Two proximity switches tell a lifting vehicle whether its deck is down or up, and this part holds them beside a vertical guide column. They sense the rim of a steel washer, 56 mm across and 8 mm thick, on the column's foot. Measured from the top of the 10 mm steel bed plate, the washer's middle stands 167 mm below it with the deck down and 37 mm below it with the deck up. The plate's straight edge runs 80 mm from the column's axis. The switches have M12x1 barrels 63 mm long and a range of 4 mm. They weigh 35 g each, and the only load is vibration. The shop needs 50 a year.

Both targets lie under one another beside a straight plate edge, so a flat bar hanging from that edge reaches both without a bend. It is laser-cut from 8 mm S235 and welded to the edge of the bed plate.

The bar is 187 mm long, which puts 20 mm of metal below the lower switch's axis. At 40 mm wide it leaves 14 mm beside each hole. The two holes stand 130 mm apart, the deck's travel, and are tapped M12x1. Eight millimetres gives eight turns of thread, so each switch is screwed in or out until its face stands 2 mm from the washer, half its range, and is then locked with a nut. The sensing faces stand 50 mm proud of the bar, which keeps its steel away from them.

CAD program (CadQuery, mm):

```python
"""Switch bar. It hangs from the bed plate's edge, beside the front right column.

The origin lies on the floor under the middle of the vehicle, and z points up: the bed plate's top is at z = 415, and the column's axis at x = 450, y = -480.
"""

import cadquery as cq

BED_Z = (405, 415)
BED_WING = (370, 540)
STROKE = 130
COLUMN_Y = 480
BUSH_FLANGE = (58, 5)
GUIDE_Z = (390, 510)
STOP_WASHER = (56, 8)
OVERRUN = 3
COLUMN_FOOT_Z = GUIDE_Z[0] - BUSH_FLANGE[1] - OVERRUN - STROKE
LIFT_SWITCHES = [(-COLUMN_Y, COLUMN_FOOT_Z - STOP_WASHER[1] / 2 + rise) for rise in (0, STROKE)]  # level with a stop washer when the deck is down, and up
SWITCH_BAR = (40, 8)


width, t = SWITCH_BAR
bottom, top = LIFT_SWITCHES[0][1] - width / 2, BED_Z[1]
plane = cq.Workplane("YZ", origin=(BED_WING[0] - t, 0, 0))

bar = (
    plane.center(-COLUMN_Y, (bottom + top) / 2)
    .rect(width, top - bottom)
    .extrude(t)
    .edges("|X")
    .fillet(2)
)
holes = plane.pushPoints(LIFT_SWITCHES).circle(12 / 2).extrude(t)

result = bar.cut(holes)
```
